- Drives a parallel gripper: it slides 10 mm along a 20 mm bore and moves a cross pin that works both jaws.
- Datum: the inner face of the flange that closes the bore; forward is toward the jaws. The bore's floor is 20 mm behind it.
- Air enters through 2 mm holes in the bore's wall, centred 18 mm and 2 mm behind the datum. Neither may be covered at the ends of the stroke. The front one opens into a relief 20.6 mm across, from 3.9 mm to 0.1 mm behind the datum: the bore seal passes it on the way in, and must stay behind it at work.
- The flange guides the rod in an 8 mm bore, with an O-ring 8 × 1.5 that is slid on over the rod's end.
- Cross pin: 5 mm, square to the rod, 17 mm ahead of the datum with the jaws shut. The jaws leave 5.7 mm of room past its centre.
- Bore seal: O-ring 17 × 1.5.
- At 7 bar: 185 N closing, 220 N opening against the flange.
- 200 a year.

Piston and rod are one piece, turned from stainless 303, so there is no joint to seal or work loose. The rod is then ground to 7.96 mm.

The head is 19.8 mm across and 4 mm long. A 12 mm hub stands 3 mm in front of it and 2.5 mm behind. The front hub meets the flange when the jaws are open and holds the head 3 mm off, level with the edge of the front air hole. With the jaws shut, the head stops level with the edge of the rear one. The seal's groove has a 17.4 mm floor, for 13% squeeze.

The rod is 32.5 mm long, with the pin's hole 5.5 mm from its end to fit the room between the jaws. A 5.02 mm hole leaves about 12.5 mm² of rod, so even 220 N, with the jaws blocked, gives 18 MPa before stress concentration. The hole's mouths are countersunk to 7 mm and the rod ends in a 15° cone, because the O-ring has to pass over both.

The part in CadQuery (millimetres):

```python
"""Gripper piston.

Z points forward from the front hub's face, which lies 10 mm behind the flange's inner face with the jaws shut.
FLANGE_X, CHANNEL_X and GRIP_SHOULDER are measured from the gripper body's rear face, 23 mm behind the flange's inner face.
"""

import cadquery as cq

SLIP = 0.02
ROD_LEAD, ROD_LEAD_L = 15, 1.5  # the cone on a rod's end, over which its seal is slid
BIG_SLOT = 2
BIG_DEPTH = 1.3
RUN = 0.04  # play of a turned piece in its seat
GRIP_L = 54
CHANNEL_L = 18
CHANNEL_X = GRIP_L - CHANNEL_L
GRIP_STROKE = 10  # piston and each jaw
GRIP_BORE = 20
FLANGE_X = 23
GRIP_PISTON_D, GRIP_HUB, GRIP_HEAD = 19.8, 12, 4
GRIP_HUB_REAR, GRIP_HUB_FRONT = 2.5, 3
GRIP_PISTON_L = GRIP_HUB_REAR + GRIP_HEAD + GRIP_HUB_FRONT
GRIP_ROD = 8  # in one piece with the piston
GRIP_SHOULDER = FLANGE_X - GRIP_STROKE  # where the rod leaves the piston's hub, jaws shut
PIN = 5
PIN_EDGE = 4
PIN_NOSE, PIN_MOUTH = 5.5, 7  # its distance from the rod's end, and the countersinks of its slip fit in the rod
GRIP_ROD_L = CHANNEL_X + PIN_EDGE + PIN_NOSE - GRIP_SHOULDER


def rod_end(d, z):
    """The lead cone that ends a rod of diameter d at height z."""
    return (
        cq.Workplane("XY", origin=(0, 0, z - ROD_LEAD_L))
        .circle(d / 2)
        .extrude(ROD_LEAD_L, taper=ROD_LEAD)
    )


def ring_groove(z, width, inner, outer):
    """A turned groove about Z, between two diameters, with its middle at z."""
    return (
        cq.Workplane("XY", origin=(0, 0, z - width / 2))
        .circle(outer / 2)
        .circle(inner / 2)
        .extrude(width)
    )


GRIP_RING_Z = -GRIP_HUB_FRONT - GRIP_HEAD / 2

rod = GRIP_ROD - RUN
head = (
    cq.Workplane("XY", origin=(0, 0, GRIP_RING_Z - GRIP_HEAD / 2))
    .circle(GRIP_PISTON_D / 2)
    .extrude(GRIP_HEAD)
    .edges("%CIRCLE")
    .chamfer(0.2)
)
piston = (
    cq.Workplane("XY", origin=(0, 0, -GRIP_PISTON_L))
    .circle(GRIP_HUB / 2)
    .extrude(GRIP_PISTON_L)
    .edges("%CIRCLE")
    .chamfer(0.2)
    .union(head)
    .cut(ring_groove(GRIP_RING_Z, BIG_SLOT, GRIP_BORE - 2 * BIG_DEPTH, GRIP_BORE))
    .union(cq.Workplane("XY").circle(rod / 2).extrude(GRIP_ROD_L - ROD_LEAD_L))
    .union(rod_end(rod, GRIP_ROD_L))
)
for way in (1, -1):
    side = cq.Plane(
        origin=(way * rod / 2, 0, GRIP_ROD_L - PIN_NOSE),
        xDir=(0, 1, 0),
        normal=(way, 0, 0),
    )
    piston = (
        piston.copyWorkplane(cq.Workplane(side))
        .pushPoints([(0, 0)])
        .cskHole(PIN + SLIP, PIN_MOUTH, 90)
    )

result = piston
```
